Soft parts 2 mm thick, two skirts under a pool robot and one intake flap inside it, must be held along one edge without being crushed or torn off by leaves and the flow; each has its own strip, which makes 36,000 a year. From the middle of the strip, 2.9 screws stand at 0 and ±70 along it, in plastic bosses 6 mm across; the skirts lie against the hull's flat underside, level with the mouths of their bosses, but the flap has only its bosses and a rib 1.2 wide beside each under its strip; the soft parts have 5.8 mm holes there and are 194 to 208 long, and on the skirts a row of fingers starts 6.1 to one side of the screw line. Everything stays in chlorinated or salt water.

Screws driven straight onto rubber have no firm stop: the sheet bulges and the force fades. So each screw passes a collar that stands on the boss and takes the force. The collars are 1.6 long, which squeezes the 2 mm skirts by a fifth beside the screws, whatever the torque. The flap has too little under it to be squeezed so: the strip above it and the collars in its holes keep it in place. At 5.6 across they fit the 5.8 holes and also locate the sheet.

The strip is 180 long and 9 wide. Half that width is 4.5, which leaves 1.6 to the skirt's fingers, so they can bend. It is 2 thick, in glass-filled polypropylene, which takes up hardly any water. Between screws 70 apart it can't keep up the squeeze: on a skirt of about 4 MPa a fifth takes 4 x 0.2 x 9 = 7 N/mm, but with 5000 MPa and 9 x 2³ / 12 = 6 mm⁴ the strip bows by the whole 0.4 under 384 x 5000 x 6 x 0.4 / 70⁴ = 0.19 N/mm. There it only covers the skirt's edge, and the collars in the holes take the pull.

One injection-moulded shape serves skirts and flap alike. It parts at the foot of the collars. The screw holes are 3.2 wide.

CAD program (FreeCAD, mm):

```python
"""Clamp strip. Holds a skirt or the intake flap; its collars take the screws' force and set a gap of 1.6 for the rubber beside them."""

import math

import FreeCAD as App
import Part
from FreeCAD import Vector

DRAFT = math.tan(math.radians(1))
INTAKE = (-100, -70, 90)
CLAMPED = 1.6
STRIP = 2
STRIP_SCREWS = (-70, 0, 70)
STRIP_COLLAR = 5.6


def panel(x0, x1, y0, y1, r, z):
    """A rectangle with corner radius r at height z."""
    up = Vector(0, 0, 1)
    return Part.Wire([
        Part.makeLine(Vector(x0 + r, y0, z), Vector(x1 - r, y0, z)),
        Part.makeCircle(r, Vector(x1 - r, y0 + r, z), up, 270, 360),
        Part.makeLine(Vector(x1, y0 + r, z), Vector(x1, y1 - r, z)),
        Part.makeCircle(r, Vector(x1 - r, y1 - r, z), up, 0, 90),
        Part.makeLine(Vector(x1 - r, y1, z), Vector(x0 + r, y1, z)),
        Part.makeCircle(r, Vector(x0 + r, y1 - r, z), up, 90, 180),
        Part.makeLine(Vector(x0, y1 - r, z), Vector(x0, y0 + r, z)),
        Part.makeCircle(r, Vector(x0 + r, y0 + r, z), up, 180, 270),
    ])


def block(x0, x1, y0, y1, start, end, r, draft=DRAFT):
    """A block of these sizes at start, narrowing toward end by its draft."""
    t = abs(end - start) * draft
    return Part.makeLoft([panel(x0, x1, y0, y1, r, start), panel(x0 + t, x1 - t, y0 + t, y1 - t, r - t, end)], True, True)


strip = block(-4.5, 4.5, -INTAKE[2], INTAKE[2], 0, STRIP, 3)
collars = [
    Part.makeCone(STRIP_COLLAR / 2, STRIP_COLLAR / 2 - CLAMPED * DRAFT, CLAMPED, Vector(0, y, 0), Vector(0, 0, -1))
    for y in STRIP_SCREWS
]
holes = [Part.makeCylinder(3.2 / 2, STRIP + CLAMPED + 2, Vector(0, y, -CLAMPED - 1)) for y in STRIP_SCREWS]

result = strip.fuse(collars).removeSplitter().cut(holes)
Part.show(result)
```
